- Shows a setter where the carriage of a sprue picker stands, against a scale on the beam's rail.
- Datum: the M4 screw that fixes it, on a level seat; x outward, z up from the seat.
- The rail's top is 3 mm below the seat and runs from x 22 to x 39.
- From there its flank falls outward at 65 degrees to the level, for about 15 mm. The scale lies on it, 0.8 mm thick and 11 mm wide, with marks every 10 mm.
- It moves along the rail with the carriage and must never rub on the scale.
- No load but a careless hand. It should catch the eye.
- 400 a year.

The pointer has to reach over the rail and lie along a sloping scale, close enough to read with little parallax. A strip of 1 mm DC01 steel does this with one bend, and the laser cuts strip, hole and tip together. Red paint makes it easy to find.

The strip is 10 mm wide and runs level for 40 mm from the screw, 3 mm above the rail. There it bends down by 65 degrees, the same angle as the flank, so the tongue stays parallel to the scale with about 2 mm of air. The setter should look at it squarely: from 30 degrees to one side, that air shifts the reading by about 1 mm.

The tongue tapers over its last 7 mm to a tip 1.2 mm wide. Against marks 10 mm apart, that is fine enough to judge a millimetre or two, and still not a sharp point.

The hole is 4.5 mm, which leaves a little play to square the pointer before the screw is tightened. A 6 mm tail behind the hole supports the screw's head.

CAD program (build123d, mm):

```python
"""Pointer."""

import math
from build123d import *

UP = (0, 0, 1)
RIGHT = (1, 0, 0)
BACK = (0, 1, 0)
CUT = Mode.SUBTRACT
CLEAR = {3: 3.4, 4: 4.5, 5: 5.5, 6: 6.6, 8: 9, 10: 11}


def about(x, y, r=0):
    """The corners of a rectangle, each with its radius."""
    return [(x[0], y[0], r), (x[1], y[0], r), (x[1], y[1], r), (x[0], y[1], r)]


POINTER_T, POINTER_W, POINTER_TAIL, POINTER_REACH, POINTER_TIP, POINTER_BEND = 1, 10, 6, 40, 11, 65
PLANES = {"x": Plane.YZ, "y": Plane.XZ, "z": Plane.XY}


def corners(outline):
    """For each corner of an outline: where its round starts, its middle, and where it ends."""
    for before, here, after in zip(outline[-1:] + outline[:-1], outline, outline[1:] + outline[:1]):
        p, r = Vector(here[:2]), here[2] if len(here) > 2 else 0
        a, b = (Vector(before[:2]) - p).normalized(), (Vector(after[:2]) - p).normalized()
        half = math.acos(max(-1, a.dot(b))) / 2
        yield (p + a * (r / math.tan(half)), p + (a + b).normalized() * (r / math.sin(half) - r), p + b * (r / math.tan(half))) if r else (p, None, p)


def profile(outline):
    """A face from corners (u, v, radius)."""
    rounds, edges = list(corners(outline)), []
    for (start, middle, end), (onward, _, _) in zip(rounds, rounds[1:] + rounds[:1]):
        if middle is not None:
            edges.append(Edge.make_three_point_arc(start, middle, end))
        if (onward - end).length > 1e-6:
            edges.append(Edge.make_line(end, onward))
    return Face(Wire(edges))


def level(axis, at):
    return PLANES[axis].offset(-at if axis == "y" else at)


def prism(outline, axis, start, end, mode=Mode.ADD):
    """Extrudes an outline along an axis; it lies in the two other axes, in the order x, y, z."""
    face = profile(outline) if isinstance(outline, list) else outline
    extrude(level(axis, start) * face, end - start, dir={"x": RIGHT, "y": BACK, "z": UP}[axis], mode=mode)


def pierce(holes, axis, start, end):
    """Round holes (u, v, diameter) through a wall."""
    for u, v, d in holes:
        prism(Face(Wire.make_circle(d / 2, Plane((u, v, 0)))), axis, start, end, CUT)


POINTER_POINT = [(POINTER_REACH + 4, -POINTER_W / 2), (POINTER_REACH + POINTER_TIP, -0.6)]

w, hinge = POINTER_W / 2, Axis((POINTER_REACH, 0, -1), BACK)
with BuildPart() as pointer:
    prism([(-POINTER_TAIL, -w, 2), (POINTER_REACH, -w), (POINTER_REACH, w), (-POINTER_TAIL, w, 2)], "z", 0, POINTER_T)
    revolve(level("x", POINTER_REACH) * profile(about((-w, w), (0, POINTER_T))), hinge, POINTER_BEND)
    tip = profile([(POINTER_REACH, -w), *POINTER_POINT, *[(x, -y) for x, y in POINTER_POINT[::-1]], (POINTER_REACH, w)])
    add(Solid.extrude(tip, (0, 0, POINTER_T)).rotate(hinge, POINTER_BEND))
    pierce([(0, 0, CLEAR[4])], "z", 0, POINTER_T)

result = pointer.part
```
